- Light-blue fairing on top of a toy robot's white forearm. It also holds a dummy gun sight.
- Datum: forearm axis, X from the elbow, Z up.
- Forearm skin: a body of revolution, radius 25.7 mm at X 22, 28.2 at X 51 and 26.7 at X 74, on an arc of 175 mm, then straight to 25.5 at X 83.
- Two 3 mm holes, 4.9 mm deep, in the skin at X 39 and X 60, on the centre line; the second is a slot along X, 3.4 mm long.
- Sight: a round barrel, 11 mm across, axis at Z 32.7. It starts at X 74.1 and points forward to X 91. At its rear end are two side ears, 14.4 mm across them, 5 mm high and 1.8 mm thick.
- The sight must not come out once the fairing is on. The fairing never comes off.
- A child may pull on it with 20 N.
- Quantity: 100,000 a year.

The fairing is a shell that must follow a barrel-shaped skin and trap a small part, so it is injection moulded, in blue ABS that can be solvent-glued to the arm.

Its underside copies the forearm with a gap of 0.1 mm, so it doesn't rock on a high spot. Two pegs, 2.95 mm across, reach 4.5 mm into the arm, and place and hold it. They offer about 2 × π × 3 × 4.5 = 85 mm² of glued surface, so a 20 N pull midway between them makes only 0.24 MPa. A pull up at the sight's tip, at X 91, is worse: the rear peg is then the pivot, and the front one takes 20 × (91 − 39) / (60 − 39) = 50 N on 42 mm², or 1.2 MPa. A sound solvent joint in ABS holds several times that. The front peg's slot leaves 0.2 mm free at each end, which thin solvent doesn't fill, so the glue must be ABS dissolved in its solvent.

Walls are 1.8 mm. At the front an arched slot, 11.2 mm wide, drops over the sight's barrel. Behind it a cross rib ends at about X 73.9, and the front wall begins at about X 76.1. The ears lie between them with about 0.2 mm to spare each way, so the sight needs no glue.

Low tabs at the rear, the sides and the front spread over the forearm. All are hollowed from below, which leaves 1.8 mm roofs.

Solid side and front tabs would be about 4 mm thick, and solid posts over the pegs 5 mm across. Beside 1.8 mm walls such spots would sink and slow the moulding. So the room inside is widened into the side tabs, up to Z 26.7, and leaves them walls of about 1.8 mm. Each front tab has a pocket, 1.5 mm wide, from X 78 to X 81 and up to Z 30.7, which leaves about 1.1 mm at the thinnest. The rear hollow runs on to X 33; if it ended at X 31, the wall between it and the room would be 3.8 mm.

Each post is bored from below up to the roof, 3 mm wide for the first 4.5 mm and 2.4 mm beyond. Its peg is a separate ABS pin, 9 mm long and tapered to both ends. Half its length is glued into the bore, up to the step, where it has about the same 42 mm² as in the arm. At its mouth the post is a ring of 10.8 mm², so even the whole 50 N would make only 4.6 MPa there, and ABS takes about 40. The pin is a new piece, two to a toy, and is asked of the arm's designer: 2.95 mm across the middle, 2.86 mm at both ends, with 0.2 mm chamfers. The pins are glued into the fairing first, and then into the arm. A post of thin crossed ribs with its peg moulded on wouldn't do: the round peg under it would lock the part onto the mould's core.

The model, in CadQuery:

```python
"""Sight housing."""

import math

import cadquery as cq

WALL = 1.8
RIB = 1.2
DRAFT = 0.6  # ribs, bosses and bores
SHELL_DRAFT = 1.5
TRIM_GAP = 0.1  # under a blue plate
PEG_D, PEG_LENGTH = 3, 4.5  # bores for the loose pins, which are solvent-glued by this length into each part
DISC_X = 48
SIGHT_PEGS = (39, 60)
SIGHT_Z, SIGHT_D, SIGHT_X = 32.7, 11, 74.1

# Sections across X: x, half width, height on the +Z side and on the other
SIGHT = ((33, 10, 13.5, 9), (39, 13, 17, 9), (56, 14, 18.3, 9), (70, 12.5, 18.5, 9), (78, 10.5, 18.5, 9))
SIGHT_POWER = 3  # of the sections' superellipses
SIGHT_BASE = 22  # height of its sections' chords
ROUNDED = (2, 0.8)  # edge radii at the two ends
FOREARM = ((12, 24), (DISC_X, 30.1, 175), (83.2, 25.5, 2), (84.6, 22.3))  # x, radius about X, corner radius


def running(steps):
    """Running totals, from 0."""
    totals = [0]
    for step in steps:
        totals.append(totals[-1] + step)
    return totals


def interval(run, s):
    """The index of the interval of run in which s lies."""
    return max(k for k in range(len(run) - 1) if run[k] <= s)


def rounded_end(row, depth):
    """Sections that close an end over depth: a flat with an edge of that radius."""
    return [(row[0] + depth * (1 - math.sqrt(1 - f * f)), *(v - abs(depth) * (1 - f) for v in row[1:]))
            for f in (0.16, 0.3, 0.45, 0.6, 0.75, 0.87, 0.95, 1)]


def spaced(rows, step):
    """Sections at even steps, on curves that pass through the given ones and never overshoot them."""
    gaps = []
    for a, b in zip(rows, rows[1:]):
        flat = math.dist(a[:2], b[:2])
        gaps.append(max(flat, math.hypot(flat / math.sqrt(2), max(abs(a[2] - b[2]), abs(a[3] - b[3])))))
    rates = [[(v - u) / h for u, v in zip(a, b)] for a, b, h in zip(rows, rows[1:], gaps)]
    slopes = [rates[0],
              *([2 * p * q / (p + q) if p * q > 0 else 0 for p, q in zip(a, b)] for a, b in zip(rates, rates[1:])),
              rates[-1]]
    run, count, out = running(gaps), max(round(sum(gaps) / step), 8), []
    for i in range(count + 1):
        s = run[-1] * i / count
        k = interval(run, s)
        h = gaps[k]
        t = (s - run[k]) / h
        out.append(tuple((1 + 2 * t) * (1 - t) ** 2 * a + t * (1 - t) ** 2 * h * p
                         + t * t * (3 - 2 * t) * b + t * t * (t - 1) * h * q
                         for a, b, p, q in zip(rows[k], rows[k + 1], slopes[k], slopes[k + 1])))
    return out


def offset_rows(rows, wall):
    """The sections of the surface that lies one wall inside."""
    out = []
    for row in rows:
        x = row[0]
        if min(x - rows[0][0], rows[-1][0] - x) < wall:
            continue
        near = [r for r in rows if abs(r[0] - x) < wall]
        out.append((x, *(min(r[i] - math.sqrt(wall ** 2 - (r[0] - x) ** 2) for r in near) for i in (1, 2, 3))))
    return out


def arch(row, lean, tilt):
    """The upper half of a section. Its flanks lean in by lean and its plane by tilt, for draft."""
    x, half, high, _ = row
    fine = []
    for k in range(401):
        turn = k * math.pi / 400
        rise = abs(math.sin(turn)) ** (2 / SIGHT_POWER) if 0 < k < 400 else 0
        reach = math.copysign(abs(math.cos(turn)) ** (2 / SIGHT_POWER), math.cos(turn))
        fine.append((x + tilt * high * rise, (half - min(lean * high, half / 2) * rise) * reach, high * rise))
    run, count = running(math.dist(p, q) for p, q in zip(fine, fine[1:])), 16
    points = [fine[0]]
    for k in range(1, count):
        s = run[-1] * k / count
        i = interval(run, s)
        t = (s - run[i]) / (run[i + 1] - run[i])
        points.append(tuple(u + (v - u) * t for u, v in zip(fine[i], fine[i + 1])))
    points.append(fine[-1])
    tangents = [cq.Vector(way * tilt, -lean, way).normalized() * (run[-1] / count) for way in (1, -1)]
    return cq.Edge.makeSpline([cq.Vector(*p) for p in points], tangents=tangents,
                              parameters=list(range(count + 1)), scale=False)


def body(wall=0.0, step=4.0):
    """The sculpted body above its chords; with wall, the room inside it."""
    rows = [*rounded_end(SIGHT[0], ROUNDED[0]), *SIGHT[1:-1], *rounded_end(SIGHT[-1], -ROUNDED[1])[::-1]]
    rows = spaced(rows, 0.1 if wall else 0.5)
    rows = spaced(offset_rows(rows, wall) if wall else rows, step)
    slope, arches = math.tan(math.radians(SHELL_DRAFT)), []
    for k, row in enumerate(rows):
        before, after = rows[max(k - 1, 0)], rows[min(k + 1, len(rows) - 1)]
        steep = math.dist(before[:2], after[:2]) / max(abs(after[0] - before[0]), 1e-6)
        arches.append(arch(row, slope * min(steep, 3), slope * (1 - 2 * k / (len(rows) - 1)) * 0.6))

    loft = cq.Solid.makeLoft([cq.Wire.assembleEdges([a]) for a in arches])
    face = next(f for f in loft.Faces() if f.geomType() == "BSPLINE")
    rails = [e for e in face.Edges() if abs(e.positionAt(0.5).z) < 1e-3]
    tips = [e for e in face.Edges() if abs(e.positionAt(0.5).z) >= 1e-3]
    chords = [cq.Edge.makeLine(e.startPoint(), e.endPoint()) for e in tips]
    loops = [rails + chords, *([e, c] for e, c in zip(tips, chords))]
    faces = [face, *(cq.Face.makeFromWires(cq.Wire.assembleEdges(loop)) for loop in loops)]
    solid = cq.Solid.makeSolid(cq.Shell.makeShell(faces))
    return cq.Workplane(obj=solid).translate((0, 0, SIGHT_BASE))


def prism(x0, x1, y0, y1, radius, z0, z1, draft=DRAFT):
    """A rounded rectangle extruded from z0 to z1, shrinking by draft on its way."""
    return (
        cq.Workplane("XY", origin=((x0 + x1) / 2, (y0 + y1) / 2, z0))
        .placeSketch(cq.Sketch().rect(x1 - x0, abs(y1 - y0)).vertices().fillet(radius))
        .extrude(z1 - z0, taper=draft)
    )


def post(x, d, z0, z1, draft=DRAFT):
    """A round post or pin of diameter d at z0, shrinking by draft toward z1."""
    length = z1 - z0
    return cq.Solid.makeCone(d / 2, d / 2 - length * math.tan(math.radians(draft)), length,
                             cq.Vector(x, 0, z0), cq.Vector(0, 0, 1))


def taper(length):
    """What draft takes off a diameter over a length."""
    return 2 * length * math.tan(math.radians(DRAFT))


def corner(k):
    """The centre of the arc at a corner of the forearm's profile, and the outward directions before and after it."""
    a, b, c = (cq.Vector(p[0], p[1], 0) for p in FOREARM[k - 1:k + 2])
    come, go = (cq.Vector(-d.y, d.x, 0).normalized() for d in (b - a, c - b))
    return b - (come + go) * (FOREARM[k][2] / (1 + come.dot(go))), come, go


def barrel(gap):
    """The forearm's profile turned about X, larger by gap all round."""
    (disc, rise, fall), (wrist, _, drop) = corner(1), corner(2)
    disc_r, wrist_r = FOREARM[1][2] + gap, FOREARM[2][2] + gap
    first, last = (cq.Vector(p[0], p[1], 0) for p in (FOREARM[0], FOREARM[-1]))
    spots = [first + rise * gap,
             disc + rise * disc_r, disc + (rise + fall).normalized() * disc_r, disc + fall * disc_r,
             wrist + fall * wrist_r, wrist + (fall + drop).normalized() * wrist_r, wrist + drop * wrist_r,
             last + drop * gap]
    p = [(s.x, s.y) for s in spots]
    return (
        cq.Workplane("XY")
        .moveTo(first.x, 0)
        .lineTo(*p[0])
        .lineTo(*p[1])
        .threePointArc(p[2], p[3])
        .lineTo(*p[4])
        .threePointArc(p[5], p[6])
        .lineTo(*p[7])
        .lineTo(last.x, 0)
        .close()
        .revolve(360, (0, 0, 0), (1, 0, 0))
    )


def bored_post(x):
    """A post from the skin up to a roof. It is bored for a loose pin, which stops at a step."""
    centre, _, _ = corner(1)
    foot = centre.y + math.sqrt(FOREARM[1][2] ** 2 - (x - centre.x) ** 2)
    return post(x, 4.6, 20, 45, -DRAFT).cut(
        post(x, PEG_D + taper(2), foot - 2, foot + PEG_LENGTH), post(x, 2.5, foot, 46))


def rib(x, y, tip, root):
    """A straight rib across X, which thickens from its tip to its root."""
    thin, thick = RIB / 2, (RIB + taper(root - tip)) / 2
    return (
        cq.Workplane("XZ")
        .polyline([(x - thin, tip), (x + thin, tip), (x + thick, root), (x - thick, root)])
        .close()
        .extrude(y, both=True)
    )


def sight_opening():
    """The slot in which the sight barrel lies."""
    half = SIGHT_D / 2 + 0.1
    return (
        cq.Workplane("YZ", origin=(SIGHT_X + 0.6, 0, 0))
        .polyline([(half + 0.2, 20), (half, SIGHT_Z + half), (-half, SIGHT_Z + half), (-half - 0.2, 20)])
        .close()
        .extrude(8)
        .edges("|X and >Z")
        .fillet(half - 0.2)
    )


tabs = [prism(23.5, 35, -9, 9, 2, 22, 32, 3),
        *(prism(48, 62, *sorted((way * 12, way * 16)), 1.5, 20, 28.5, 3) for way in (-1, 1)),
        *(prism(72, 83, *sorted((way * 6.1, way * 10.5)), 2, 22, 32.5, 3) for way in (-1, 1))]
hollows = [prism(25.3, 33.5, -7.2, 7.2, 1, 20, 30.2, 3),  # under the tabs, so that they don't sink
           *(prism(49.8, 60.2, *sorted((way * 10, way * 14.2)), 1, 19, 26.7, 3) for way in (-1, 1)),
           *(prism(78, 81, *sorted((way * 7.5, way * 9.1)), 0.5, 20, 30.7) for way in (-1, 1))]

room = body(WALL)
for x in SIGHT_PEGS:
    room = room.cut(bored_post(x))
room = room.cut(rib(SIGHT_X - 0.9, 14, 20, 45))

housing = body()
for tab in tabs:
    housing = housing.union(tab)
for space in (room, sight_opening(), *hollows):
    housing = housing.cut(space)
housing = housing.cut(barrel(TRIM_GAP))

result = housing
```
